Friction holds the wrist of a prosthetic hand at the angle the wearer chooses. This part presses a plastic brake ring up against the fixed wrist ring and turns with the hand.

Requirements, from the wrist axis and the brake ring's underside:

- Brake ring: 35 mm inside, 38.7 mm outside. The surrounding bore is 39 mm.
- Disc springs, 10 mm across, push up at the centre with 280 N. An M5 screw passes through them.
- Two fixed 3 mm dowels at radius 15.5 mm, at 207° and 333°, carry the turning force. The part must slide along them as the brake wears.
- A 3 mm cable sheath passes at (15, 1.5) mm and leans toward the axis as it goes down.
- 2.7 mm of height is free for the part; below that, the tips of the four M3 socket screws reach in under it.
- 600 a year, with no press tools.

A flat disc does the whole job, so it is laser-cut from 2.28 mm 6061 sheet, and its screw and dowel holes are drilled. At 38 mm across it clears the bore by 0.5 mm all round and covers the brake ring's inner 1.5 mm.

The springs push at the middle and the brake ring resists at the rim, so the disc bends. Across the weakest diameter, 140 N × 11.6 mm on a section about 20 mm wide gives about 95 MPa, well below the alloy's yield.

The dowel holes are 3.1 mm, loose enough for the plate to float up its dowels as the brake wears. The M5 hole is 5.3 mm. The sheath's window is 6.4 mm wide and centred at x = 14, because the sheath leans inward. It ends 17.3 mm from the axis, just inside the brake ring, so the friction face stays whole. A matching window lies on the other side.

CAD program (FreeCAD, mm):

```python
"""Clamp plate. The wrist screw draws it against the brake ring through the disc springs: turning that screw sets the friction and takes up wear.
z = 0 is its underside; its top, at z = CLAMP_T, lies against the brake ring's underside."""

import math
import FreeCAD as App
import Part
from FreeCAD import Vector

CLAMP_T = 2.28
M5_CLEAR = 5.3
CLAMP_D = 38
DOG_PCD, DOG_ANGLES = 31, (207, 333)
DOG_CLEAR = 3.1
CABLE_HOLE = (15, 1.5)
CLAMP_CABLE_D, CLAMP_CABLE_X = 6.4, 14


def polar(radius, angle):
    return radius * math.cos(math.radians(angle)), radius * math.sin(math.radians(angle))


DOGS = [polar(DOG_PCD / 2, a) for a in DOG_ANGLES]
CLAMP_WINDOWS = [((side * CLAMP_CABLE_X, CABLE_HOLE[1]), CLAMP_CABLE_D) for side in (1, -1)]
CLAMP_HOLES = [((0, 0), M5_CLEAR), *((at, DOG_CLEAR) for at in DOGS)]

clamp = Part.makeCylinder(CLAMP_D / 2, CLAMP_T)
for (x, y), d in CLAMP_HOLES + CLAMP_WINDOWS:
    clamp = clamp.cut(Part.makeCylinder(d / 2, CLAMP_T + 2, Vector(x, y, -1)))

result = clamp
Part.show(result)
```
